Design the point of a needle that pierces silicone septa in vial caps, thousands of times.

The needle's body is a stainless 316 tube, 1.5 mm outside and 0.8 mm inside. It has a 0.5 mm side hole, centred 4.5 mm from its lower end, that must stay open. The tube's end itself must be closed gas-tight, for good.

- At rest, the tube's end stands 8 mm above the caps. The point must stay at least 2 mm clear of them.
- Piercing force: up to 30 N, along the axis.
- No step may catch in the septum, or in the O-rings through which the needle is drawn out for service.
- It must not punch a core out of the septum.
- Up to 210 °C, with solvent vapours.
- 300 a year.

A solid cone parts the silicone instead of cutting out a plug, and the sample enters by the side hole behind it. The cone is 3 mm long and ends in a 0.3 mm flat, an angle of about 23 degrees: slim enough to open the septum gradually, without an edge so thin that it curls.

Behind it, 2 mm run at the tube's own 1.5 mm, so the joint is flush. The 5 mm in front of the tube leave 3 mm over the caps.

A spigot of 0.76 mm enters the 0.8 mm bore, with 0.02 mm all round for braze. It is 3 mm long and stops 1.25 mm short of the side hole's edge. The shoulder takes the push: 30 N on the tube's 1.26 mm² is 24 MPa, so the braze only seals and holds it on.

The tip is turned from 316 wire in one chucking, which keeps point and spigot on one axis.

The part in build123d (millimetres):

```python
"""Needle tip."""

from functools import cache
from build123d import *

NEEDLE_D = 1.5
NEEDLE_BORE = 0.8
TIP_L = 5


def half_section(outside, inside=()):
    """The sketch of a turned piece, from its outside and its bore, each as (diameter, z) rising."""
    inside = list(inside) or [(0, outside[0][1]), (0, outside[-1][1])]
    points = [(d / 2, z) for d, z in list(outside) + inside[::-1]]
    with BuildSketch(Plane.XZ) as sketch:
        Polygon(*[p for p, q in zip(points, points[1:] + points[:1]) if p != q], align=None)
    return sketch.sketch


SPIGOT, SPIGOT_L = NEEDLE_BORE - 0.04, 3
NEEDLE_TIP = [(0.3, 0), (NEEDLE_D, 3), (NEEDLE_D, TIP_L), (SPIGOT, TIP_L), (SPIGOT, TIP_L + SPIGOT_L)]


@cache
def turned(outside, inside=()):
    with BuildPart() as part:
        revolve(half_section(outside, inside), Axis.Z)
    return part.part


result = turned(tuple(NEEDLE_TIP))
```
